A steel deck 1.2 mm thick is weakened by a long slot, and along each side of it a stiffener must stop a leaning hand from pushing the deck onto moving parts. From the slot's middle and the deck's underside: posts of 12 mm diameter stand at x ±360 and 34 aside, their tops 16 down; a moving arm passes between them, 19.8 down from 23 to 43 aside and 10.8 down elsewhere; a rubber trim reaches 12.5 aside, a carriage below 5 mm down reaches 18 aside, and end blocks begin at x ±572. The hand presses with 200 N midway between posts; the place is indoors, with some splashes, and 120 stiffeners are needed a year.

The stiffener has to touch the deck beside the slot and the posts further out, with an arm passing below. A Z section does both. Its top flange, 14 wide, lies under the deck from 14 to 28 aside, clear of the trim. The web goes down there, 8.8 clear of the carriage's edge. The foot turns outward over the posts.

Its depth of 16 reaches the post tops and leaves 3.8 mm above the arm. Spot welded, it works together with the deck: with a 50 mm strip of deck as upper flange, the second moment is about 3,700 mm⁴. 200 N in the middle of 720 mm then gives FL³/48EI, about 2 mm.

At 1,140 long it ends 2 mm short of the end blocks. I use the deck's own 1.2 mm steel, so that it welds well and is powder coated with it. It needs only a laser cut and two bends.

The model, in build123d:

```python
"""Deck rail. y = 0 is the web's outer face, 28 from the slot's middle, which lies toward -y; z = 0 is the deck's underside. The rail on the slot's other side is turned half round."""

from build123d import *

SKIN = 1.2
DECK_RAIL = (1140, 14, 16, 12)
DOWN = (0, 0, -1)
BACK = (0, 1, 0)
UNDER = (Align.CENTER, Align.CENTER, Align.MAX)


def flange(middle, out, up, length, height, t, wider=0):
    """A square bend of inside radius t and its leg. middle: where the bend starts, on the sheet's outer face; the leg rises to height from that face and is wider at each end."""
    side = Plane(origin=middle, x_dir=out, z_dir=Vector(out).cross(Vector(up)))
    with BuildPart() as bent:
        with BuildSketch(side):
            with Locations((0, 2 * t)):
                Circle(2 * t)
                Circle(t, mode=Mode.SUBTRACT)
            Rectangle(2 * t, 2 * t, align=Align.MIN, mode=Mode.INTERSECT)
        extrude(amount=length / 2, both=True)
        with BuildSketch(side):
            with Locations((t, 2 * t)):
                Rectangle(t, height - 2 * t, align=Align.MIN)
        extrude(amount=length / 2 + wider, both=True)
    return bent.part


# A Z section, spot welded under the deck along the slot's edge; 200 N midway between its posts bend it about 2 mm
length, top, depth, foot = DECK_RAIL
with BuildPart() as rail:
    with Locations((0, -(top + 2 * SKIN) / 2, 0)):
        Box(length, top - 2 * SKIN, SKIN, align=UNDER)
    add(flange((0, -2 * SKIN, 0), BACK, DOWN, length, depth - 2 * SKIN, SKIN))
    add(flange((0, -SKIN, 2 * SKIN - depth), DOWN, BACK, length, foot, SKIN))

result = rail.part
```
